- A cross member in the roof of a forklift's overhead guard. It holds the left and right rails apart and carries roof plates.
- The rails are steel tubes 70 mm deep, and their flat inner faces are 1,050 mm apart.
- On one of the two lies a 6 mm plate, which has to end level with the rails' tops.
- Static load: a fitter kneeling in the middle, 1.5 kN.
- The driver sits below, so nothing may hang under the rails.
- Used indoors; two per truck, 120 a year.

With a load in the middle and a plate to lie flat on top, I choose square tube, 50 × 50 × 3 mm in S355. It is sawn square to 1,050 mm and welded between the rails. There are no holes or end fittings.

The fitter's weight gives 1,500 × 1.05 / 4 = 394 N m. The section modulus is 7,790 mm³, so the stress is 51 MPa, and the tube sags 0.9 mm even if its ends are taken as free to turn.

Its top sits 6 mm below the rails' tops, which brings the plate level with them. The underside is then 56 mm down, 14 mm above the bottom of the rails, so the driver loses no headroom. That also leaves room for a weld all round each end.

The part in CadQuery (millimetres):

```python
"""Roof tube."""

import cadquery as cq

POST_Y = (525, 575)
ROOF_TUBE = 50


def bar(size, radius):
    """A rounded square bar along y, centred on the tube's axis."""
    return (
        cq.Workplane("XY")
        .box(size, 2 * POST_Y[0], size)
        .edges("|Y")
        .fillet(radius)
        .translate((0, 0, -ROOF_TUBE / 2))
    )


tube = bar(ROOF_TUBE, 6).cut(bar(ROOF_TUBE - 6, 3))

result = tube
```
